Running at about 4,620 rpm on a fixed 2.02 mm pin, this pinion takes 0.07 N·m at stall from a steel disc 0.9 mm thick that is fixed round its lower end and may have any hole. It drives a wheel 9.0 mm away with 48 teeth of module 0.3, a shift of −0.5 and a 20° pressure angle, which lies between 1.1 and 2.5 mm above the disc's underside. On the same pin a thrust face ends at −0.05 mm and another gear starts at 2.7. It belongs in a greased servo gearbox built 12,000 times a year.

The pin is thick for so small a gear, and that governs the design. The centres give 2 × 9.0 / 0.3 − 48 = 12 teeth. With a shift of +0.5 their root circle is 3.15 mm, which leaves 0.54 mm of steel round a 2.07 mm bore. Without the shift, only 0.39 mm would be left.

The thin rim and the 39 N at the teeth call for case-hardened 16MnCr5, turned, reamed and hobbed. The bore has 0.05 mm of play because the quench and the press both close it a little.

The disc is too thin for a plain press fit to be trusted. So the teeth are turned down to 3.915 mm over its 0.9 mm and key into a toothed hole of 3.9.

A length of 2.65 mm leaves 0.05 mm to the gear above.

CAD program (CadQuery, mm):

```python
"""First pinion."""

import math
import cadquery as cq

HIGH_SEAM = 12.2
GAP = 0.2
LIP_H = 0.8
DECK_TOP = HIGH_SEAM + LIP_H
PINION_1 = (0.3, 12, 0.5)
PRESSURE_ANGLE, BACKLASH, END_PLAY, GEAR_EDGE = 20, 0.03, 0.05, 0.15
FOOT_H, FOOT_W, TOPPING = 0.35, 0.25, 0.1  # in modules: the fillet at a tooth's root; what a pinion's tips are shortened by
FACE_1 = 0.9
FACE_2 = 1.4
STUB_1 = 3.9
STUB_PRESS = 0.015
GEAR_1_Z = DECK_TOP + GAP
GEAR_2_Z = GEAR_1_Z + FACE_1 + GAP
GEAR_3_Z = GEAR_2_Z + FACE_2 + GAP
PINION_1_L = GEAR_3_Z - END_PLAY - GEAR_1_Z
FOOT_BORE = 2.0
PIN_PRESS = 0.02
MIDDLE_PIN_D = FOOT_BORE + PIN_PRESS
FAST_PLAY = 0.05
BORE_1 = MIDDLE_PIN_D + FAST_PLAY


def tip_d(gear):
    module, teeth, shift = gear
    return module * (teeth + 2 + 2 * shift - 2 * TOPPING * (shift > 0))


def root_d(gear):
    module, teeth, shift = gear
    return module * (teeth - 2.5 + 2 * shift)


def flank(gear):
    """One involute flank from its foot to the tip, as (radius, degrees from the middle of the tooth)."""
    module, teeth, shift = gear
    a = math.radians(PRESSURE_ANGLE)
    base = module * teeth / 2 * math.cos(a)
    thinning = BACKLASH / 2
    half = (math.pi / 2 + 2 * shift * math.tan(a) - thinning / module) / teeth + math.tan(a) - a
    first, last = (math.sqrt(max((d / 2 / base) ** 2 - 1, 0.01)) for d in (root_d(gear) + 2 * FOOT_H * module, tip_d(gear)))
    rolls = [first + (last - first) * k / 4 for k in range(5)]
    return [(base * math.hypot(1, t), math.degrees(half - t + math.atan(t))) for t in rolls]


def polar(radius, degrees):
    return cq.Vector(radius * math.cos(math.radians(degrees)), radius * math.sin(math.radians(degrees)), 0)


def tooth_outline(gear):
    """The outline of the tooth on +x, with its heels sunk into the root circle."""
    side, root = flank(gear), root_d(gear) / 2
    (foot_r, foot), (top_r, top) = side[0], side[-1]
    heel_r, heel = root - 0.02, foot + math.degrees(FOOT_W * gear[0] / root)
    flanks = [cq.Edge.makeSpline([polar(r, way * a) for r, a in side]) for way in (-1, 1)]
    feet = [
        cq.Edge.makeTangentArc(polar(foot_r, way * foot), polar(-1, way * foot), polar(heel_r, way * heel))
        for way in (-1, 1)
    ]
    tip = cq.Edge.makeThreePointArc(polar(top_r, -top), polar(top_r, 0), polar(top_r, top))
    bottom = cq.Edge.makeLine(polar(heel_r, heel), polar(heel_r, -heel))
    return cq.Wire.assembleEdges([feet[0], flanks[0], tip, flanks[1], feet[1], bottom])


def turned(points):
    """A turned body with a profile through (radius, z)."""
    return cq.Workplane("XZ").polyline(points).close().revolve(360, (0, 0, 0), (0, 1, 0))


gear = PINION_1
length = PINION_1_L
bore_d = BORE_1
stub = STUB_1
shoulder = FACE_1

tips, bore = (stub + STUB_PRESS) / 2, bore_d / 2
tooth = cq.Workplane("XY").newObject([tooth_outline(gear)]).toPending().extrude(length).val()

result = (
    cq.Workplane("XY")
    .circle(root_d(gear) / 2)
    .extrude(length)
    .polarArray(0, 0, 360, gear[1])
    .eachpoint(lambda loc: tooth.moved(loc), combine=True)
    .cut(turned([(tips - GEAR_EDGE, 0), (tips, GEAR_EDGE), (tips, shoulder), (tip_d(gear), shoulder), (tip_d(gear), 0)]))
    .cut(turned([(0, 0), (bore + GEAR_EDGE, 0), (bore, GEAR_EDGE), (bore, length), (0, length)]))
)
```
